Please design the upper cross member of a forklift attachment's frame, 600 a year. Zero is the top of the truck's carriage (z), its front face (y, forward positive) and its middle (x).

In front the bar carries the forks on an ISO 2328 class 3 upper lip: top at z +4, front face at y 64, lip 16 high and 21.5 thick at its root, inner flank sloped 20°. The forks' hooks need 21.5 mm behind it. Behind, the bar slides 100 mm each way on two fixed plastic pads, x 25 to 415 on each side, y -25.5 to 7.5, z -7 to +20. Grease must reach their tops at x ±310.

The bar is welded between uprights at x ±520. Two thrust lugs, x 300 to 342 and y 10 to 52, are welded below with their tops at z -35. An oil bracket needs M8 threads at x -407 and -375, y 0. Keep above z -45. The forks bring 29.4 kN down and 37.7 kN forward.

The bar is a fork lip and a slide channel back to back. I mill it from stress-relieved S355 flat, because it gets welded and 624 m a year is too little for a rolled profile.

The channel is 34 mm wide for the 33 mm pads. Its roof is 15 mm thick, rests on them and holds the bracket's threads and two sunk grease points. The rear leg reaches down as far as the pads do and takes the forward pull. Spread over 780 mm of pad that is 48 N/mm. At a lever of 21 mm it gives 95 MPa in the 8 mm leg. Forks near the bar's ends will load it more locally, which needs a test.

A 13 mm web joins the channel to the lip and leaves the 21.5 mm that the hooks need. Below the lip the section is solid, 25 mm high. Two pockets, 2 mm deep, place the lugs for welding.

The model, in FreeCAD:

```python
"""Top bar. Fork lip in front, slide channel behind.

z = 0 is the bar's underside, 37 below the top of the truck's carriage. TOP_Z and LOWER_Z count from a level 546 below that top.
"""

import math
import FreeCAD as App
import Part
from FreeCAD import Vector


def tan(angle):
    return math.tan(math.radians(angle))


CLASS_HEIGHT = 508  # over the lips; 476 between their roots
LIP_H, LIP_T, LIP_ANGLE = 16, 21.5, 20
LIP_RUN = LIP_H * tan(LIP_ANGLE)
WIDTH, FRONT = 1100, 64
SIDE_W = 30
BAR_L = WIDTH - 2 * SIDE_W
LOWER_Z = 42
ROOT_R = 2
TOP_Z, TOP_H, TOP_REAR = 509, 72, -34
FORK_LIP = LOWER_Z + CLASS_HEIGHT - TOP_Z
WEB_REAR, WEB_FRONT = 8, 21
CHANNEL_REAR, CHANNEL_TOP, CHANNEL_LEAD, HOOK_EDGE = -26, 57, 0.5, 30
CHANNEL_Y = (CHANNEL_REAR + WEB_REAR) / 2
NOSE_R, ROOF_FRONT_R, ROOF_REAR_R = 6, 10, 8
LUG_X = 300
LUG_L = 42
LUG_SEAT, LUG_SEAT_PLAY, LUG_SEAT_R, LUG_SEAT_FRONT = 2, 0.2, 5, 57.5  # a pocket in the top bar places each lug for welding
NIPPLE_THREAD = 6
NIPPLE_ROOM = 12
NIPPLE_SINK = 3.2
NIPPLE_X = 310  # over the upper pads' outer halves, which bear most
BRACKET_SCREWS = (-407, -375)
BRACKET_SCREW_Y = 0


def outline(corners):
    """A face in the YZ plane through corners (y, z), or (y, z, radius) where they are rounded."""
    points = [Vector(0, corner[0], corner[1]) for corner in corners]
    bends = []
    for i, corner in enumerate(corners):
        point = points[i]
        if len(corner) == 3:
            radius = corner[2]
            back = (points[i - 1] - point).normalize()
            ahead = (points[(i + 1) % len(points)] - point).normalize()
            half = back.getAngle(ahead) / 2
            reach = radius / math.tan(half)
            middle = point + (back + ahead).normalize() * (radius / math.sin(half) - radius)
            bends.append((point + back * reach, middle, point + ahead * reach))
        else:
            bends.append((point,))
    edges = []
    for i, bend in enumerate(bends):
        edges.append(Part.LineSegment(bends[i - 1][-1], bend[0]).toShape())
        if len(bend) == 3:
            edges.append(Part.Arc(*bend).toShape())
    return Part.Face(Part.Wire(edges))


LUG_SEAT_XS = [side * (LUG_X + LUG_L / 2) for side in (-1, 1)]

root = FORK_LIP - LIP_H
profile = outline([(WEB_REAR, 0), (FRONT, 0, NOSE_R), (FRONT, FORK_LIP, ROOT_R), (FRONT - LIP_T + LIP_RUN, FORK_LIP), (FRONT - LIP_T, root, ROOT_R),
                   (WEB_FRONT, root, ROOT_R), (WEB_FRONT, TOP_H, ROOF_FRONT_R), (TOP_REAR, TOP_H, ROOF_REAR_R), (TOP_REAR, HOOK_EDGE),
                   (CHANNEL_REAR - CHANNEL_LEAD, HOOK_EDGE), (CHANNEL_REAR, HOOK_EDGE + CHANNEL_LEAD), (CHANNEL_REAR, CHANNEL_TOP, ROOT_R), (WEB_REAR, CHANNEL_TOP, ROOT_R)])
profile.translate(Vector(-BAR_L / 2, 0, 0))
part = profile.extrude(Vector(BAR_L, 0, 0))

cuts = []
seat_l = LUG_L + LUG_SEAT_PLAY
for x in LUG_SEAT_XS:
    seat = Part.makeBox(seat_l, LUG_SEAT_FRONT, LUG_SEAT, Vector(x - seat_l / 2, 0, 0))
    cuts.append(seat.makeFillet(LUG_SEAT_R, [e for e in seat.Edges if e.BoundBox.ZLength > LUG_SEAT / 2]))
for x in BRACKET_SCREWS:
    cuts.append(Part.makeCylinder(8 / 2, TOP_H - CHANNEL_TOP, Vector(x, BRACKET_SCREW_Y, CHANNEL_TOP)))
for x in (-NIPPLE_X, NIPPLE_X):
    hole = Part.makeCylinder(NIPPLE_THREAD / 2, TOP_H - CHANNEL_TOP, Vector(x, CHANNEL_Y, CHANNEL_TOP))
    sink = Part.makeCylinder(NIPPLE_ROOM / 2, NIPPLE_SINK, Vector(x, CHANNEL_Y, TOP_H - NIPPLE_SINK))
    cuts.append(hole.fuse(sink))

result = part.cut(cuts).removeSplitter()
Part.show(result)
```
